Middle section of a small servo's case, 200,000 a year. It sets the shaft centres. Datum: z = 0 at the servo's underside, x = 0 at mid-length.

- Joints: cover at z = 5.0, top case at z = 15.5, outline 24.4 x 11.6 (cover 24.0 long). Both have 22.2 x 9.8 openings centred at x = -0.2, with 2.7 mm posts round the screws. The cover's rebate is 0.7 deep, 0.5 wide.
- Screws, 1 mm: x = -10.85 and 10.45, y = ±4.45.
- Motor, x = -6.7: 10 round, 8 across flats facing x, front at z = 14.6, 3.0 boss.
- Gear pin, x = -1.1: 1.0 mm, foot at z = 13.0, 10 N sideways. A 9.65 mm gear rests at z = 15.65; the stub of its gate, in a dimple 1.7 to 3.1 from the axis, may hang lower and must run free.
- Sensor, x = 4.9: seat z = 14.6, 3.5 bush, 50 N sideways, two ears, 1.6 wide and 0.55 thick, outer faces at y = ±4.1, with hooks 0.35 further out. A gear above thrusts down at z = 16.85, radius 2.3 to 3.0.
- Ribbon, 3.6 x 1.2, leaves at +x, z = 4.7, and must be gripped.

The three axes have to hold their centres, so one moulding carries them all in a 0.9 mm deck. I mould it in PA6, because the 10 mm motor leaves only about 0.66 mm of side wall.

The motor's boss centres in the deck, and a flat-sided pocket keeps it from turning. A cross wall and two ribs close the pocket along x. The pin is pressed 0.01 mm tight into a blind hole 2.65 mm deep, in a 2.8 mm boss that also supports the gear. The sensor's bush has its own seat, and two windows take its ears. A curved rib of 2.3 to 3.0 mm radius rises to z = 16.85 and takes the upper gear's thrust.

Lips 0.9 mm high locate the top case, and a 0.6 mm skirt enters the cover's rebate. The screw holes are cored from both ends, 5.25 mm each. The lead notch ends at z = 5.175, to squeeze the ribbon.

The part in CadQuery (millimetres):

```python
"""Middle case."""

import math
import cadquery as cq

LENGTH, WIDTH, CORNER_R = 24.4, 11.6, 0.6
WALL = 0.9
DRAFT = 0.6
EDGE_R, FINE_R = 0.25, 0.15
COVER_SHORT = 0.4  # the cover ends this far short of the lead end
LOW_SEAM, TOP_SEAM = 5.0, 15.5
STAGE_CENTRES = [5.6, 6.0, 6.0, 6.0]
OUTPUT_X = 4.9
PIN_X = OUTPUT_X - STAGE_CENTRES[3]
MOTOR_X = PIN_X - STAGE_CENTRES[0]
ROOM_L, ROOM_W, ROOM_X = LENGTH - COVER_SHORT - 2 * WALL, WIDTH - 2 * WALL, -COVER_SHORT / 2
FIT, SEAT = 0.04, 0.02  # at lips, and in the seats that set the shaft centres; the nylon gives if they close
LEAD_IN = 0.3
INSIDE_R = 0.3
LIP_H, LIP_W, LIP_GAP = 0.9, 0.8, 13.2
SKIRT_H = 0.6
SKIRT_W = 0.4
RIB_PITCH = 2.8
SCREW_INSET = 1.35
SCREW_CLEAR = 1.2
POST_D = 2.7
SCREWS = [(ROOM_X + i * ((LENGTH - COVER_SHORT) / 2 - SCREW_INSET), j * (WIDTH / 2 - SCREW_INSET)) for i in (-1, 1) for j in (-1, 1)]
UNDER_DECK = TOP_SEAM - WALL
PIN_D = 1.0
PIN_Z = 13.0
PIN_BOSS_D = 2.8
PRESS = 0.01  # on the diameter, steel in nylon: light, since the top case also shuts the pin in
FIRST_Z = (15.7, 16.5, 18.3)
SECOND_Z = (16.9, 17.9, 20.55)
END_PLAY = 0.05
DIMPLE_D = 1.4
FIRST_GATE = 2.4
SECOND_GATE = 1.6
GROOVE_R, GROOVE_H = FIRST_GATE + DIMPLE_D / 2, 0.15
THRUST_RIB_IN, THRUST_RIB_OUT, THRUST_RIB_ARC = SECOND_GATE + DIMPLE_D / 2, 3.0, 230
MOTOR_D = 10.0
MOTOR_FLATS = 8.0
MOTOR_BOSS_D = 3.0
POT_BUSH_D = 3.5
EAR_Y = 4.1
EAR_T = 0.55
EAR_W = 1.6
BARB = 0.35
BOARD_TOP = 4.1
CORE_D, LEAD_PINCH = 1.2, 0.25
LEAD_Z = BOARD_TOP + CORE_D / 2


def lean(height):
    """How far a drafted wall leans over that height."""
    return height * math.tan(math.radians(DRAFT))


def drafted_round(d, height, at, grow=-1):
    """A round boss or room that stands at a point and narrows upward (or widens, with grow=1)."""
    return cq.Solid.makeCone(d / 2, d / 2 + grow * lean(height), height, cq.Vector(*at))


def drafted_block(length, width, radius, x, z, height):
    """A block that is widest at z and runs up, or down for a negative height."""
    plane = cq.Plane(origin=(x, 0, z), xDir=(1, 0, 0), normal=(0, 0, math.copysign(1, height)))
    outline = cq.Sketch().rect(length, width).vertices().fillet(radius)
    return cq.Workplane(plane).placeSketch(outline).extrude(abs(height), taper=DRAFT)


def lead_in(d, x, y, z, way, size=LEAD_IN):
    """The cone that opens the mouth of a hole at z; way is 1 for a hole that runs up from there."""
    return cq.Solid.makeCone(d / 2 + size * 0.6, d / 2, size, cq.Vector(x, y, z), cq.Vector(0, 0, way))


def sector(inner, outer, arc, x, z, height):
    """Part of a ring, even about +x."""
    c, s = math.cos(math.radians(arc / 2)), math.sin(math.radians(arc / 2))
    return (
        cq.Workplane("XY", origin=(x, 0, z))
        .moveTo(outer * c, -outer * s)
        .threePointArc((outer, 0), (outer * c, outer * s))
        .lineTo(inner * c, inner * s)
        .threePointArc((inner, 0), (inner * c, -inner * s))
        .close()
        .extrude(height)
    )


def flatted(d, flats):
    """A circle with two flats, on +x and -x."""
    return cq.Sketch().circle(d / 2).rect(flats, d + 1, mode="i")


def room_outline(inset):
    """The inside of the case at a seam, between the four screw posts."""
    return (
        cq.Sketch()
        .push([(ROOM_X, 0)])
        .rect(ROOM_L - 2 * inset, ROOM_W - 2 * inset)
        .reset()
        .push(SCREWS)
        .circle(POST_D / 2 + inset, mode="s")
        .reset()
    )


def cylinder(d, height, x, z):
    """A round boss or hole that runs up from z."""
    return cq.Workplane("XY", origin=(x, 0, z)).circle(d / 2).extrude(height)


depth = UNDER_DECK - LOW_SEAM
pocket_d = MOTOR_D + 2 * (FIT + lean(depth))
pocket_flats = MOTOR_FLATS + 2 * (FIT + lean(depth))
pocket = (
    cq.Workplane("XY", origin=(MOTOR_X, 0, LOW_SEAM))
    .placeSketch(flatted(pocket_d, pocket_flats))
    .extrude(depth, taper=DRAFT)
)

# The room behind the lower seam, less the screw posts
room = drafted_block(ROOM_L, ROOM_W, 2 * INSIDE_R, ROOM_X, LOW_SEAM, depth).faces(">Z").edges().fillet(INSIDE_R)
for x, y in SCREWS:
    room = room.cut(drafted_round(POST_D, depth, (x, y, LOW_SEAM), 1))
# The wall between motor and potentiometer, two ribs behind the motor, and the boss of the gear pin
room = room.cut(drafted_block(WALL + 2 * lean(depth), WIDTH, FINE_R, MOTOR_X + (pocket_flats + WALL) / 2 - FIT, UNDER_DECK, -depth))
rib = drafted_block(2 * WALL, WALL, FINE_R, MOTOR_X - (MOTOR_FLATS + WALL) / 2, UNDER_DECK, -depth)
for side in (-1, 1):
    room = room.cut(rib.translate((0, side * RIB_PITCH / 2, 0)))
room = room.cut(cylinder(PIN_BOSS_D, UNDER_DECK - PIN_Z + WALL, PIN_X, PIN_Z - WALL))
room = room.union(pocket)

# Lips that enter the top case, with a lead-in around their outside
top_seam = cq.Workplane("XY", origin=(0, 0, TOP_SEAM))
lead_z = TOP_SEAM + LIP_H - LEAD_IN
lip_post_r = POST_D / 2 + FIT
lip_tip = (
    cq.Workplane("XY", origin=(ROOM_X, 0, lead_z))
    .rect(ROOM_L - 2 * FIT, ROOM_W - 2 * FIT)
    .extrude(LEAD_IN, taper=math.degrees(math.atan(0.6)))
)
for x, y in SCREWS:
    lip_tip = lip_tip.cut(cq.Solid.makeCone(lip_post_r, lip_post_r + LEAD_IN * 0.6, LEAD_IN, cq.Vector(x, y, lead_z)))
lips = (
    top_seam.placeSketch(room_outline(FIT))
    .extrude(LIP_H - LEAD_IN)
    .union(lip_tip)
    .cut(top_seam.placeSketch(room_outline(FIT + LIP_W)).extrude(LIP_H))
    .cut(top_seam.box(LIP_GAP, WIDTH, LIP_H, centered=(True, True, False)))
)

case = drafted_block(LENGTH, WIDTH, CORNER_R, 0, LOW_SEAM, TOP_SEAM - LOW_SEAM).cut(room).union(lips)

# Skirt that enters the cover's rebate, open at the motor and the posts
short = 2 * POST_D - WALL
reach = 2 * SKIRT_W
skirt_z = LOW_SEAM - SKIRT_H / 2
skirt = (
    cq.Workplane("XY")
    .box(ROOM_L + reach, ROOM_W - short + reach, SKIRT_H)
    .union(cq.Workplane("XY").box(ROOM_L - short, ROOM_W + reach, SKIRT_H))
    .cut(cq.Workplane("XY").box(ROOM_L, ROOM_W, SKIRT_H))
    .translate((ROOM_X, 0, skirt_z))
    .cut(cq.Workplane("XY", origin=(MOTOR_X - WALL, 0, skirt_z)).box(MOTOR_FLATS - WALL, WIDTH, SKIRT_H))
)
case = case.union(skirt)

# The slot at the lower seam that grips the ribbon
case = case.cut(
    cq.Workplane("XY", origin=(LENGTH / 2 - WALL, 0, LEAD_Z)).box(3 * WALL, 3 * CORE_D + 2 * FIT, CORE_D - LEAD_PINCH)
)

# Thrust rib of the second gear, open toward the first wheel
case = case.union(
    sector(THRUST_RIB_IN, THRUST_RIB_OUT, THRUST_RIB_ARC, OUTPUT_X, TOP_SEAM, SECOND_Z[0] - END_PLAY - TOP_SEAM)
)

# Groove for the stub of the first gear's gate
case = case.cut(
    cq.Workplane("XY", origin=(PIN_X, 0, TOP_SEAM)).circle(GROOVE_R).circle(PIN_BOSS_D / 2).extrude(-GROOVE_H)
)

# Thrust boss of the first gear; seats of pin, motor and potentiometer; windows for its ears
case = case.union(cylinder(PIN_BOSS_D, FIRST_Z[0] - END_PLAY - TOP_SEAM, PIN_X, TOP_SEAM))
case = case.cut(cylinder(PIN_D - PRESS, FIRST_Z[0] - PIN_Z, PIN_X, PIN_Z))
case = case.cut(lead_in(PIN_D - PRESS, PIN_X, 0, FIRST_Z[0] - END_PLAY, -1))
for x, d in ((MOTOR_X, MOTOR_BOSS_D + SEAT), (OUTPUT_X, POT_BUSH_D + SEAT)):
    case = case.cut(cylinder(d, WALL, x, UNDER_DECK))
    case = case.cut(lead_in(d, x, 0, UNDER_DECK, 1, EDGE_R))
window = EAR_T + BARB + 4 * FIT
case = case.cut(
    cq.Workplane("XY", origin=(OUTPUT_X, 0, UNDER_DECK))
    .pushPoints([(0, side * (EAR_Y + FIT - window / 2)) for side in (-1, 1)])
    .rect(EAR_W + 2 * FIT, window)
    .extrude(WALL)
)

# Screw holes, cored from both ends
half = (TOP_SEAM - LOW_SEAM) / 2
for x, y in SCREWS:
    case = case.cut(drafted_round(SCREW_CLEAR + 2 * lean(half), half, (x, y, LOW_SEAM)))
    case = case.cut(drafted_round(SCREW_CLEAR, half, (x, y, LOW_SEAM + half), 1))

result = case
```
